- Joins a gearbox shaft to a long drive tube in a painting robot's wrist drive. It must reverse without play, and also fix the tube lengthwise.
- Datum: the gearbox face.
- Gearbox shaft: 14 mm diameter, 35 mm long, with a 5 mm wide key from 8 to 33 mm; the key's top is 9 mm from the axis.
- Drive tube: steel, 22 mm outside, 2.5 mm wall, joined for good on the bench.
- The shaft is entered when the forearm is hung on its dowels, with hub and key in view, and the drive line is turned until the key enters. It must come apart again for service. Once the forearm is bolted on, the only access is a radial hole for a hexagon key, 21 mm from the datum.
- Room: a 31 mm hole round the hub; leave 5 mm free at the gearbox face.
- Peak torque 24 N m, both ways.
- 300 a year.

One end is permanent and the other must release, so the two bores differ. The hub is turned from C45 bar, 30 mm in diameter and 62 long, and blackened.

The tube enters a 22.1 mm socket, 30 mm deep, and is bonded there. At 24 N m the bond carries 24,000 / (π × 22 × 30 × 11) = 1.05 MPa. A 6 mm cross pin backs it up.

The gearbox end has a close 14 mm bore with a keyway. A cone at its mouth leads shaft and key in, once the drive line has been turned to bring key and keyway together. An M6 set screw, 16 mm from that end, lines up with the access hole. It presses on the key and holds the shaft lengthwise, but it takes up the play only as far as its friction goes. At 6 kN and a friction of 0.15 that is 0.15 × 6,000 × (7 + 9) = 14,400 N mm, or 14 N m. Alone, it would let the key shift in its keyway at each reversal toward the peak of 24 N m. So two more M6 set screws, in the same plane and 60° to either side of the first, press on the shaft itself. The three hold 0.15 × 6,000 × (9 + 7 + 7 + 2 × 7) = 33,300 N mm, or 33 N m, which is above the peak, so the hub reverses without play. The access hole reaches each in turn as the shaft is turned, and all go in with thread lock. They are 6 mm long, so none stands out of the hub, and have flat points, which mark the shaft little. The wall over the keyway is 5.7 mm, nearly six turns of thread; over the shaft it is 8 mm.

The model, in FreeCAD:

```python
"""Drive hub. z = 0 is its tube end; the gearbox face, the brief's datum, lies at z = 67."""

import FreeCAD as App
import Part
from FreeCAD import Vector

ELBOW_FRONT = 278
ROOT_Z = 290
ROOT_THICK = 18
END_Z = 1336
KEYS = {14: (5, 9, 9.3), 22: (6, 13.5, 13.8), 35: (10, 20.5, 20.8)}  # DIN 6885: width, top of the key, floor of the keyway

GEARBOX_Z = END_Z - ELBOW_FRONT
ACCESS_Z = ROOT_Z + ROOT_THICK / 2
CROSS_PIN = 6
PIN_FROM_END = 15
HUB_LENGTH, HUB_SOCKET = 62, 30
HUB_Z = GEARBOX_Z - 5 - HUB_LENGTH


def rims(shape, z, radii):
    """The circular edges at height z with the given radii."""
    return [e for e in shape.Edges
            if isinstance(e.Curve, Part.Circle)
            and abs(e.CenterOfMass.z - z) < 1e-3
            and any(abs(e.Curve.Radius - r) < 1e-3 for r in radii)]


def cross_hole(z, d):
    """A reamed hole for the cross pin, along y through the diameter d."""
    return Part.makeCylinder(CROSS_PIN / 2, d + 1, Vector(0, -d / 2 - 0.5, z), Vector(0, 1, 0))


hub = Part.makeCylinder(15, HUB_LENGTH)
hub = hub.cut(Part.makeCylinder(11.05, HUB_SOCKET))
hub = hub.cut(Part.makeCylinder(7.015, HUB_LENGTH))  # 14 F7; the cone leads shaft and key in
hub = hub.makeChamfer(0.5, rims(hub, 0, (11.05, 15)))
hub = hub.makeChamfer(1, rims(hub, HUB_LENGTH, (15,)))
hub = hub.makeChamfer(2.5, rims(hub, HUB_LENGTH, (7.015,)))
hub.rotate(Vector(0, 0, 0), Vector(0, 0, 1), 180)  # keeps the seams clear of the keyway and the holes

key_width, key_top, key_floor = KEYS[14]
keyway = Part.makeBox(key_floor, key_width, HUB_LENGTH - HUB_SOCKET, Vector(0, -key_width / 2, HUB_SOCKET))
hub = hub.cut(keyway)

KEY_TOP = Vector(key_top, 0, END_Z - ACCESS_Z - HUB_Z)
HUB_SET_ANGLES = (0, 60, -60)  # the first set screw presses on the key, the others on the shaft
set_hole = Part.makeCylinder(6 / 2, 9 + 1, KEY_TOP + Vector(6 - 9 - 0.5, 0, 0), Vector(1, 0, 0))  # M6
DRIVE_HUB_HOLES = [cross_hole(HUB_SOCKET - PIN_FROM_END, 30)]
DRIVE_HUB_HOLES += [set_hole.rotated(Vector(0, 0, 0), Vector(0, 0, 1), a) for a in HUB_SET_ANGLES]
for hole in DRIVE_HUB_HOLES:
    hub = hub.cut(hole)

result = hub.removeSplitter()
Part.show(result)
```
